Each of a UAV's four control surfaces has a servo inside the wing or tail, reached through an opening in the lower skin. This part closes the opening and carries the servo, so both come out together. Datum: centre of the opening, on the skin's outer face; x spanwise, y chordwise, z into the wing.
- Opening 54 × 58 mm (x, y). A ring behind the skin has M3 threads at x ±32, y ±34.
- The servo lies on its side: output axis along x at y -10, z 10.2. Case 40 mm along y, from -20 to 20, and 20 mm high.
- Its lugs' rear faces are at x 5; screw holes at y ±24, z 5.2 and 15.2, for 2.9 mm tapping screws.
- The 3 mm thick arm, 26 mm to its pin, turns at x 18 to 21 and points out through the skin, swinging 40° each way.
- Servo torque 3 N m. Rain, sun.
- 240 a year.

Plate and servo mount in one piece means posts standing on a thin cover, with cross holes in them. Printed PA12 gives that without tooling, and it's tough enough to hold tapping screws. Sunlight makes bare PA12 brittle, so the hatch is painted.

The plate is 74 × 78 mm and 2 mm thick. It laps the skin by 10 mm all round, and the chamfered outer edge softens the step in the airflow. Two posts, 12 × 7.4 mm and 19.2 mm high, stand behind the lugs and clear the case by 0.3 mm. Their 2.2 mm pilot holes leave 2.6 mm of nylon on each side. Full torque over the 48 mm between the posts is about 63 N on each, and half of the pushrod's 115 N comes on top.

The arm leaves through a slot of 5 × 36 mm. That is 1 mm clear on each face of the arm, and long enough for 40° of swing at the plate, without a larger hole that would let in rain.

The model, in FreeCAD:

```python
"""Servo hatch."""

import FreeCAD as App
import Part
from FreeCAD import Vector

SIDES = (1, -1)  # the two signs, along x or y
CLEAR = {3: 3.4, 4: 4.5, 5: 5.5, 6: 6.6, 10: 10.2, 12: 12.2}
TAPPING_PILOT = 2.2
SERVO, SERVO_AXIS, SERVO_HOLES, SERVO_LUG_Z = (40, 20, 38), 10, (48, 10), (-10, -7.5)
ARM_Z = (3, 6)
HATCH = (54, 58)
HATCH_LAP = 10
HATCH_T = 2
HATCH_SERVO = (15, -10, 10.2)
HATCH_SCREWS = [(sx * (HATCH[0] + HATCH_LAP) / 2, sy * (HATCH[1] + HATCH_LAP) / 2) for sx in SIDES for sy in SIDES]
X = Vector(1, 0, 0)


def corners(x, y): return [(sx * x, sy * y) for sx in SIDES for sy in SIDES]


def drilled(at, along, d, length):
    return Part.makeCylinder(d / 2, length + 1, at, along)


def slot(x, y, z, length, width, height):
    """A slot along y, centred on x, y, that rises from z."""
    r = width / 2
    s = length / 2 - r
    a, b = Vector(x + r, y - s, z), Vector(x + r, y + s, z)
    c, d = Vector(x - r, y + s, z), Vector(x - r, y - s, z)
    wire = Part.Wire([
        Part.LineSegment(a, b).toShape(),
        Part.Arc(b, Vector(x, y + length / 2, z), c).toShape(),
        Part.LineSegment(c, d).toShape(),
        Part.Arc(d, Vector(x, y - length / 2, z), a).toShape(),
    ])
    return Part.Face(wire).extrude(Vector(0, 0, height))


SERVO_SCREWS = [(SERVO[0] / 2 - SERVO_AXIS + x / 2, y / 2) for x, y in corners(*SERVO_HOLES)]

x, y, z = HATCH_SERVO
width, depth = HATCH[0] + 2 * HATCH_LAP, HATCH[1] + 2 * HATCH_LAP
hatch = Part.makeBox(width, depth, HATCH_T, Vector(-width / 2, -depth / 2, -HATCH_T))
hatch = hatch.makeFillet(HATCH_LAP / 2, [e for e in hatch.Edges if abs(e.CenterOfMass.z + HATCH_T / 2) < 1e-4])
hatch = hatch.makeChamfer(1, [e for e in hatch.Edges if abs(e.CenterOfMass.z + HATCH_T) < 1e-4])

openings = [Part.makeCylinder(CLEAR[3] / 2, HATCH_T + 2, Vector(sx, sy, -HATCH_T - 1)) for sx, sy in HATCH_SCREWS]
openings.append(slot(x + sum(ARM_Z) / 2, y, -HATCH_T - 1, 36, 5, HATCH_T + 2))
hatch = hatch.cut(openings)

posts = [  # posts behind the servo's lugs
    Part.makeBox(12, 7.4, z + SERVO[1] / 2 - 1, Vector(x + SERVO_LUG_Z[0] - 12, y + s - 7.4 / 2, 0))
    for s, _ in SERVO_SCREWS[::2]
]
hatch = hatch.fuse(posts).removeSplitter()
hatch = hatch.cut([drilled(Vector(x + SERVO_LUG_Z[0], y + s, z + h), -X, TAPPING_PILOT, 12) for s, h in SERVO_SCREWS])

result = hatch
Part.show(result)
```
